An insert in each air port of a gripper limits how fast its 25 mm piston moves, because nothing cushions the ends of its 14.8 mm stroke. The piston should stay below 0.5 m/s at 6 bar and still finish in 60 ms. The datum is the port's flat floor, 8.8 mm across and 10 mm below the aluminium housing's face; a reamed hole of 4.47 mm goes 3.5 mm deeper and leads to a 4.2 mm air way, while the outer 8 mm of the port belongs to the fitting. With two in each gripper, 6,000 are needed a year.

The orifice sets the speed. Choked exhaust air leaves at about 199 m/s, counted at chamber density, so a 1.3 mm hole gives 199 × 1.33 mm² × 0.75 / 491 mm² = 0.40 m/s as the gripper closes. As it opens, the air leaves from the side of the 8 mm rod, where the piston's area is only 441 mm², and the speed is 0.45 m/s, still below 0.5. At the slower of the two the stroke takes 37 ms, which leaves time for filling.

A separate insert keeps this hole short, 4 mm, where a drill of that size works easily. I turn it from C360 brass, which cuts cleanly, with shank, shoulder and orifice in one chucking.

The 4.5 mm shank is 0.03 mm larger than its hole and is simply pressed in; a chamfer starts it straight. It is 3 mm long, so it does not reach the bottom of the hole. A 7 mm collar, 1 mm thick, stops on the port's floor and sets the depth. Its top lies 9 mm below the face, clear of the fitting.

The model, in FreeCAD:

```python
"""Throttle. Origin: the collar's face that stops on the port's floor; the shank points to -z."""

import FreeCAD as App
import Part
from FreeCAD import Vector

LEAD_IN = 0.3
THROTTLE_D, THROTTLE_OD, THROTTLE_SHANK = 1.3, 4.5, 3  # the orifice holds the piston to 0.40 m/s closing, 0.45 m/s opening
COLLAR_D, COLLAR_H = 7, 1  # stops on the port's floor, below the reach of a fitting

throttle = Part.makeCylinder(COLLAR_D / 2, COLLAR_H)
shank = Part.makeCylinder(THROTTLE_OD / 2, THROTTLE_SHANK, Vector(0, 0, -THROTTLE_SHANK))
throttle = throttle.fuse(shank).removeSplitter()
tip = [e for e in throttle.Edges if abs(e.CenterOfMass.z + THROTTLE_SHANK) < 0.01]
throttle = throttle.makeChamfer(LEAD_IN, tip)
hole = Part.makeCylinder(THROTTLE_D / 2, THROTTLE_SHANK + COLLAR_H + 2, Vector(0, 0, -THROTTLE_SHANK - 1))
throttle = throttle.cut(hole)

result = throttle
Part.show(result)
```
